A welding positioner tilts on the main bearings inside its gearbox. This piece joins that gearbox to the pedestal's 15 mm front wall and sets the axis true.

Requirements, measured from the tilt axis and the wall's front face:

- The wall has a 357 mm hole on the axis and belongs to a welded frame.
- The gearbox flange, 395 mm across and 28 mm thick, rests 30 mm in front of the wall. Its body behind the flange is 352.8 mm across.
- Twenty-four M12 x 45 screws hold the flange on a 374 mm circle, the first at 7.5° from level.
- A sleeve of 407 mm inside diameter turns round the piece, starting 9 mm in front of the wall.
- Four M6 screws on a 378 mm circle at 45° must be able to hold the welded pedestal to its machining fixture.
- Overturning moment 8,300 Nm; peak torque 7,840 Nm.
- Forty a year.

The axis can only be as true as this face and bore, and welding would pull them out. I flame cut a ring from thick S355 plate, weld it on, and then mill face, bore and rim in one setting.

The bore is 353 mm, 0.2 mm over the gearbox body, with a 0.8 mm lead-in. The foot stays 402 mm across for the first 6 mm, where the fillet weld sits. Above that the rim is milled to 396 mm, which leaves 5.5 mm to the turning sleeve.

The moment pulls hardest on one screw with 4 x 8,300 / (24 x 0.374) = 3.7 kN. The screws reach 17 mm into threads 20 mm deep. Those threads are blind, with about 5 mm of steel left below the drilling's full diameter and 1.7 mm below the drill's point.

The four fixture holes lie midway between threads. Their heads are sunk 6 mm, so the cutter can pass over the whole face.

CAD program (CadQuery, mm):

```python
"""Bearing seat. Carries the tilt reducer, and with it the main bearings of the tilt axis."""

import math
import cadquery as cq


def circle_of(pcd, count, start=0):
    """Hole centres on a pitch circle, evenly spaced."""
    turns = [math.radians(start + k * 360 / count) for k in range(count)]
    return [(pcd / 2 * math.cos(a), pcd / 2 * math.sin(a)) for a in turns]


LEAD_IN = 0.8
DRILL_POINT = 118
PITCH = {4: 0.7, 5: 0.8, 6: 1, 8: 1.25, 10: 1.5, 12: 1.75, 16: 2, 20: 2.5}
TAP_DRILL = {4: 3.3, 5: 4.2, 6: 5, 8: 6.8, 10: 8.5, 12: 10.2, 16: 14, 20: 17.5}
HOLD_D, HOLD_SINK_D, HOLD_SINK = 7, 14, 6  # sunk holes by which plates are screwed to table or fixture for milling
SEAT_D, SEAT_T, SEAT_THREAD, SEAT_HOLDS = 402, 30, 20, circle_of(378, 4, 45)  # its holds go on through the front plate
SEAT_RIM_D, SEAT_WELD = 396, 6  # a sleeve turns round its rim, which is milled down to the fillet weld at its foot
TILT_BODY_D = 353
TILT_CASE_M, TILT_CASE_BOLTS = 12, circle_of(374, 24, 7.5)

top = cq.Workplane("XY", origin=(0, 0, SEAT_T))
sink_floor = cq.Workplane("XY", origin=(0, 0, SEAT_T - HOLD_SINK))

part = (
    cq.Workplane("XY")
    .circle(SEAT_D / 2)
    .extrude(SEAT_WELD)
    .faces(">Z")
    .workplane()
    .circle(SEAT_RIM_D / 2)
    .extrude(SEAT_T - SEAT_WELD)
    .faces(">Z")
    .workplane()
    .hole(TILT_BODY_D)
    .faces(">Z")
    .edges(cq.selectors.RadiusNthSelector(0))
    .chamfer(LEAD_IN)
)

# blind threads, drilled three pitches deeper
part = (
    part.copyWorkplane(top)
    .pushPoints(TILT_CASE_BOLTS)
    .cboreHole(
        TAP_DRILL[TILT_CASE_M],
        TILT_CASE_M,
        SEAT_THREAD,
        depth=SEAT_THREAD + 3 * PITCH[TILT_CASE_M],
    )
)

# sunk holes for the screws that hold the plate on the mill
part = (
    part.copyWorkplane(top)
    .pushPoints(SEAT_HOLDS)
    .hole(HOLD_SINK_D, HOLD_SINK)
    .copyWorkplane(sink_floor)
    .pushPoints(SEAT_HOLDS)
    .cskHole(HOLD_D, HOLD_SINK_D, DRILL_POINT)
)

result = part
```
